A shock absorber's upper mount turns in rubber, and this part is the metal core of that rubber. An M10 bolt passes through it and clamps it between two bracket cheeks 29 mm apart. The rubber round it is bonded to it and sits in a steel eye of 20 mm bore and 25 mm width, centred between the cheeks. The eye must not touch them.

The damper swings 6 degrees each way about the bolt, all of it taken by twist in the rubber. The worst bump presses 12 kN across the axis, and a dropping wheel pulls with about 15 kN. Water and road salt reach the ends. The product needs one each, 60,000 a year.

The bracket sets the length at 29 mm, which leaves 2 mm between the eye and each cheek. The bore is 10.2 mm, a close clearance on the bolt, so the mount has little play.

The outside diameter is the real choice. A thicker tube is stronger, but takes room from the rubber. At 15 mm the steel wall is 2.4 mm and the rubber 2.5 mm. Six degrees of swing (0.105 rad) then moves the surface by 0.79 mm. The shear is greatest at the bond to the tube, where it is 2 × 0.105 / (1 − (15/20)²), or 48%.

The shape is a plain tube with 0.4 mm chamfers, so it can be cold extruded and pierced from C10C with almost no waste, which suits the volume. A 5 µm phosphate coat gives the rubber's bonding agent a key and some protection from rust.

CAD program (CadQuery, mm):

```python
"""Bush tube."""

import cadquery as cq

INNER_D, INNER_BORE, INNER_L = 15, 10.2, 29
EDGE = 0.4  # broken edges

result = (
    cq.Workplane("XY")
    .circle(INNER_D / 2)
    .extrude(INNER_L / 2, both=True)
    .faces("<Z or >Z")
    .chamfer(EDGE)
    .faces(">Z")
    .workplane(origin=(0, 0, 0))
    .hole(INNER_BORE)
)
```
